The job is a reduction wheel, the last but one before a servo's output shaft. It turns at 187 rpm and transmits 0.34 N m when the servo stalls.

Set z 0 at its lower face. A 10-tooth pinion drives it from 7.5 mm away: module 0.3, 25 degrees, shift +0.35, full teeth from z -0.4 to 2.7, reduction 4. On the opposite side the output shaft's axis is 8.5 mm away. The shaft is 4.2 mm thick there, between a gear at z -0.3 and a collar at z 2.85, with a 0.5 mm radius in either corner, and can sink by 0.15 mm. Your wheel floats 0.1 mm up and down and must keep 0.2 mm from both.

It is fixed on an anodised aluminium pinion with 10 teeth of module 0.5, 25 degrees, shift +0.3, whose tips are turned to 5.3 mm and then grow 0.025 mm in the coating. Grease is present. Volume: 5,000 a year.

0.34 N m at a 6 mm radius is 57 N on the teeth. The gap beside the output shaft allows a face of 2.4 mm, so the nominal load is 57 / (2.4 x 0.3) = 79 MPa before tooth form is counted. That rules out acetal, and aluminium 7075 keeps the weight down.

With 40 teeth and a shift of -0.35 the tips come to 12.39 mm. They pass the output shaft by 0.2 mm. With a 0.1 mm chamfer on the rims they would pass the radii in its corners by only 0.14 mm when the floats bring them closest, which misses the 0.2 mm asked for. The chamfer on both rims is therefore 0.3 mm: that opens the gap to 0.2 mm and leaves the teeth their full face at the root, and 2.19 mm of it at the 6 mm radius.

The wheel is turned, then broached with a toothed hole and hobbed. The hole's flat floors press on the pinion's round tips, 0.01 mm tight as cut and 0.035 mm after the pinion's coat. Its pockets are 0.04 mm wider than the teeth at mid-height, which leaves room for the coats on the flanks there. Nearer the axis the lands between its pockets end at a 4.7 mm bore, where the coated teeth clear them. With a 4.3 mm bore they would reach in to where the pinion's teeth broaden into their roots, and the lands' corners would overlap them by 0.006 mm as cut and 0.019 mm after the coat, which would add to the press. Press and tooth load together make this a highly stressed piece, and the fit needs checking on every batch. Both rims have a 0.3 mm chamfer, and hard anodising covers the flanks. The hole is plugged for it, as a coat in there would tighten the press by another 0.025 mm, to 0.06 mm.

The part in build123d (millimetres):

```python
"""Third wheel."""

import math
from typing import NamedTuple
from build123d import *

class Gear(NamedTuple):
    """Involute spur teeth. thinning: taken off each tooth for backlash and coat; topping: taken off the tips."""

    module: float
    teeth: int
    pressure_angle: float
    shift: float
    thinning: float
    topping: float = 0

    @property
    def pitch_r(self):
        return self.module * self.teeth / 2

    @property
    def base_r(self):
        return self.pitch_r * math.cos(math.radians(self.pressure_angle))

    @property
    def running_r(self):
        return self.pitch_r + self.module * self.shift

    @property
    def tip_r(self):
        return self.running_r + self.module - self.topping

    @property
    def root_r(self):
        return self.running_r - 1.25 * self.module

    def half_tooth(self, r):
        """Half the angle that a tooth spans at radius r."""
        alpha, at_r = math.radians(self.pressure_angle), math.acos(min(self.base_r / r, 1))
        thickness = self.module * (math.pi / 2 + 2 * self.shift * math.tan(alpha)) - self.thinning
        return math.degrees(thickness / (2 * self.pitch_r) + math.tan(alpha) - alpha - math.tan(at_r) + at_r)


WHEEL_3 = Gear(0.3, 40, 25, -0.35, 0.03)
PINION_3 = Gear(0.5, 10, 25, 0.3, 0.045, 0.05)
WHEEL_3_T = 2.4
STUB_3 = (4.7, 5.3, 0.01, 0.04)  # the bore keeps the lands off the pinion's roots
RIM_CHAMFER = 0.3  # passes the radii in the output shaft's corners
UP = (Align.CENTER, Align.CENTER, Align.MIN)


def polar(r, angle):
    return r * math.cos(math.radians(angle)), r * math.sin(math.radians(angle))


def tooth_gaps(gear):
    """All the gaps of a gear, with a tooth on +x."""
    half_pitch = 180 / gear.teeth
    foot, top = max(gear.base_r, gear.root_r + 0.25 * gear.module), gear.tip_r + 0.01
    radii = [foot + (top - foot) * (k / 4) ** 1.5 for k in range(5)]
    with BuildSketch() as gap:
        with BuildLine():
            for side in (1, -1):
                flank = [polar(r, side * (half_pitch - gear.half_tooth(r))) for r in radii]
                Spline(*flank)
                Line(flank[-1], (top + gear.module, 0))
            ThreePointArc(flank[0], (gear.root_r, 0), (flank[0][0], -flank[0][1]))
        make_face()
    with BuildSketch() as gaps:
        with PolarLocations(0, gear.teeth, start_angle=half_pitch):
            add(gap.sketch)
    return gaps.sketch


def socket_points(pinion, stub):
    """Corners of the toothed hole that grips a pinion's shortened teeth; each flat floor presses on the middle of a round tip."""
    bore_d, stub_d, tight, room = stub
    pocket = pinion._replace(thinning=pinion.thinning - room)
    inner, floor = bore_d / 2, (stub_d - tight) / 2
    corner = pocket.half_tooth(floor)
    flank = [(r, pocket.half_tooth(r)) for r in (inner, (inner + floor) / 2)] + [(floor / math.cos(math.radians(corner)), corner)]
    tooth = [(r, -angle) for r, angle in flank] + flank[::-1]
    return [polar(r, 360 * k / pinion.teeth + angle) for k in range(pinion.teeth) for r, angle in tooth]


def socket(pinion, stub):
    with BuildSketch() as hole:
        Polygon(*socket_points(pinion, stub), align=None)
    return hole.sketch


with BuildPart() as wheel:
    Cylinder(WHEEL_3.tip_r, WHEEL_3_T, align=UP)
    chamfer(wheel.edges().filter_by(GeomType.CIRCLE), RIM_CHAMFER)
    extrude(tooth_gaps(WHEEL_3), amount=WHEEL_3_T, mode=Mode.SUBTRACT)
    extrude(socket(PINION_3, STUB_3), amount=WHEEL_3_T, mode=Mode.SUBTRACT)

result = wheel.part
```
